The rear arm of a drone's rotor boom is a shell of two 1.2 mm ASA halves that meet along the middle of the roof, and something must back that seam, hold the halves flush and keep rain out while 65 N of rotor thrust flexes the arm. The seam runs 244 mm from the boom's core to the motor seat; measured from the core, the room inside is 21.8 mm to each side at the start, 14.3 mm from 123 to 178 mm, and 16.8 mm at the end, with corner radii of 8.8, 11.8 and 7.8 mm. The roof is level lengthwise and falls 1.5° to each side, and a 25 mm tube that carries the bending runs 2.3 mm below its middle. We need 300 a year.

The tube takes the bending, so this piece only has to line up two edges and give the glue some area. I form it from ASA, the shells' own plastic, so it expands with them in the sun and takes the same glue.

It is 24 mm wide, which gives each half a 12 mm lap. At the waist that reaches well into the rounded corners, so a flat strip would not lie down. The strip is therefore formed to the shell's inside shape and curls down by about 5 mm at its edges.

The sheet is 0.8 mm thick, with 0.32 mm left for glue because formed walls vary. That leaves 1.2 mm above the tube. At 242 mm long it stops 1 mm short of the core and of the motor seat.

Sheet and glue are both measured square to the shell's inside, so the strip's two faces are set off from it by 0.32 and 1.12 mm. At the waist the shell slopes by 54° over the strip's edges. Measured straight down, the glue would have only 0.19 mm there and the strip would be about 0.5 mm thick, thinner than a 0.8 mm sheet comes out of so shallow a mould.

The part in build123d (millimetres):

```python
"""Rear upper boom strip. x runs along the boom, and the core ends at x = 157; the seam is at y = 0; z is up, with the roof's inside at 296.8."""

import math
from bisect import bisect
from functools import cache
from build123d import *

LOWER, UPPER = -1, 1
BOND = 0.08  # glue line
SEAM_LAP, SEAM_GAP, STRIP_GAP = 12, 0.24, 0.2  # behind a seam of two formed halves lies a lip or a strip: its lap on each, the glue line of a lip and of a strip in pod or belly; a boom's strip gets SEAM_GAP + BOND
SEAM_STRIP_T = 0.8
SEAM_T = 1.2
BOOM_WIDE = 50
ROTORS_X = (-453, 437)
BOOM_PLATE = 2
BOOM_SKIN = 1.2
BOOM_HALF = BOOM_WIDE / 2 - BOOM_PLATE
BOOM_ROWS = ((-423, 18, 267, 298, 9), (-409, 18, 267, 298, 9), (-372, 16, 267, 298, 12), (-335, 15.5, 266, 298, 13), (-270, 17, 259, 298, 13), (-200, 20.5, 249, 298, 11), (-150, 22.5, 246, 298, 10), (-105, BOOM_HALF, 246, 298, 10),
             (160, BOOM_HALF, 246, 298, 10), (200, 20.5, 248, 298, 11), (280, 15.5, 264, 298, 13), (335, 15.5, 267, 298, 13), (362, 16.5, 267, 298, 12), (393, 18, 267, 298, 9), (407, 18, 267, 298, 9))
SEAT_BLOCK = (30, 36)
ESC_X = (-140, 124)
ESC_EARS = 58
ESC_HATCH, ESC_HATCH_OUT = (114, 24), 7  # in the boom's underside, over controller, plugs and bush
POD_SKIN, DRAFT = 1.5, 1.5
POD_ROWS = ((-450, 31, 179, 250, 14), (-390, 33, 177, 254, 13), (-325, 34.5, 173, 257, 12), (-240, 36, 168, 257, 11), (-190, 37, 165, 257, 11), (-125, 38, 151, 257, 10), (-90, 38, 148, 257, 10),
            (-30, 38, 148, 252, 10), (60, 38, 148, 245, 10), (125, 38, 148, 239, 10), (165, 35, 148, 232, 10), (225, 26, 151, 212, 11), (275, 16, 158, 190, 13))
BELLY_ROWS = ((-122, 38, 18, 144, 11), (-114, 43, 12, 147.5, 9), (-75, 43, 7.3, 147.5, 7), (75, 43, 7.3, 147.5, 7), (130, 42, 11, 147.5, 8), (180, 37, 22, 147.5, 10), (225, 28, 50, 148, 10), (250, 21, 100, 150, 10), (258, 17, 126, 151, 9))
HANGERS_X = (-60, 60)
HANGER_HEAD = 24
PACK = ((-112, 83), (-37, 37), (17, 139))
FRAME_T = 2
FRAMES_X = (-300, -182)
CUT, KEEP = Mode.SUBTRACT, Mode.INTERSECT


def block(x, y, z, mode=Mode.ADD):
    with Locations(tuple((a + b) / 2 for a, b in (x, y, z))):
        Box(*(abs(b - a) for a, b in (x, y, z)), mode=mode)


def about(middle, size):
    return middle - size / 2, middle + size / 2


def row_at(rows, x):
    """Half width, bottom, top and corner radius at x, on curves that never overshoot the rows."""
    rates = [[(v - u) / (b[0] - a[0]) for u, v in zip(a, b)] for a, b in zip(rows, rows[1:])]
    slopes = [rates[0], *([2 * p * q / (p + q) if p * q > 0 else 0 for p, q in zip(a, b)] for a, b in zip(rates, rates[1:])), rates[-1]]
    k = min(max(bisect([r[0] for r in rows], x) - 1, 0), len(rows) - 2)
    h = rows[k + 1][0] - rows[k][0]
    t = (x - rows[k][0]) / h
    return [(1 + 2 * t) * (1 - t) ** 2 * a + t * (1 - t) ** 2 * h * p + t * t * (3 - 2 * t) * b + t * t * (t - 1) * h * q for a, b, p, q in zip(rows[k], rows[k + 1], slopes[k], slopes[k + 1])][1:]


def inner_row(rows, x, wall):
    here, before, after = (row_at(rows, x + d) for d in (0, -1, 1))
    half, low, high = (v + way * wall * math.hypot(1, (b - a) / 2) for v, a, b, way in zip(here, before, after, (-1, 1, -1)))
    return half, low, high, here[3] - wall


def half_section(x, half, low, high, r, back, skew):
    """The right half of a section, with draft on top and bottom, carried on by back beyond the middle; skew gives a shut end its draft."""
    lean = math.tan(math.radians(DRAFT))
    wire = Wire.make_polygon([(x + skew * lean * y, y, z - way * lean * y) for y, z, way in ((-back, high, 1), (half, high, 1), (half, low, -1), (-back, low, -1))])
    return wire.fillet_2d(r, wire.vertices().group_by(Axis.Y)[-1])


@cache
def half_hull(rows, wall=0, back=0, past=0):
    """The right half of a body; with wall, the room in it, which runs on by past at both ends."""
    first, last = rows[0][0] - past, rows[-1][0] + past
    xs = [first + (last - first) * (1 - math.cos(math.pi * k / 44)) / 2 for k in range(45)]
    return Solid.make_loft([half_section(x, *inner_row(rows, x, wall), back, (first + last - 2 * x) / (last - first) * (rows is BELLY_ROWS)) for x in xs])


def half_room(rows, wall):
    """The room in a shell. The belly is shut at both ends, the others are open."""
    return half_hull(rows, wall, 2, -wall) if rows is BELLY_ROWS else half_hull(rows, wall, 1, 1)


def seam_level(rows, x, wall, face, y=0):
    """Height of the floor (LOWER) or the roof of the room in a body."""
    (half, low, high, r), lean = inner_row(rows, x, wall), math.tan(math.radians(DRAFT))
    beyond = abs(y) - half + r
    drop = lean * abs(y) if beyond < r * lean else lean * (half - r) + r * math.hypot(1, lean) - math.sqrt(r * r - beyond * beyond)
    return (high if face == UPPER else low) - face * drop


def seam_lip(rows, wall, face, x0, x1, thick=SEAM_T, inset=0, lap=SEAM_LAP):
    """Lies behind the upper or lower seam; both halves are glued on it. Glue and thickness are measured square to the shell's inside."""
    levels = [seam_level(rows, x, wall, face) for x in (x0, x1)]
    with BuildPart() as lip:
        block((x0, x1), (0, lap), ((max if face == LOWER else min)(levels) - face * 14, levels[0] + face * 60))
        add(half_room(rows, wall + SEAM_GAP + inset), mode=KEEP)
        add(half_room(rows, wall + SEAM_GAP + inset + thick), mode=CUT)
        mirror(about=Plane.XZ)
    return lip.part


def seam_strip_inset(name):
    """The booms' walls are formed a little thick."""
    return BOND if name in BOOM_STRIPS else STRIP_GAP - SEAM_GAP


CORE_X = (ESC_X[0] - ESC_EARS / 2 - 4, ESC_X[1] + ESC_EARS / 2 + 4)
HATCHES_X = [about(x + math.copysign(ESC_HATCH_OUT, x), ESC_HATCH[0] + 2) for x in ESC_X]
ARM_TIPS = (ROTORS_X[0] + SEAT_BLOCK[1] + 1, ROTORS_X[1] - SEAT_BLOCK[1] - 1)
SEAM_STRIPS = {  # body, wall, seam, from x to x
    "Front upper boom strip": (BOOM_ROWS, BOOM_SKIN, UPPER, ARM_TIPS[0], CORE_X[0] - 1), "Front lower boom strip": (BOOM_ROWS, BOOM_SKIN, LOWER, ARM_TIPS[0], HATCHES_X[0][0]),
    "Rear upper boom strip": (BOOM_ROWS, BOOM_SKIN, UPPER, CORE_X[1] + 1, ARM_TIPS[1]), "Rear lower boom strip": (BOOM_ROWS, BOOM_SKIN, LOWER, HATCHES_X[1][1], ARM_TIPS[1]),
    "Pod seam strip": (POD_ROWS, POD_SKIN, LOWER, FRAMES_X[1] + FRAME_T + 1, HANGERS_X[0] - HANGER_HEAD / 2 - 1), "Belly seam strip": (BELLY_ROWS, POD_SKIN, LOWER, PACK[0][0] + 8, 200),
}
BOOM_STRIPS = list(SEAM_STRIPS)[:4]
name = "Rear upper boom strip"

result = seam_lip(*SEAM_STRIPS[name], SEAM_STRIP_T, seam_strip_inset(name))
```
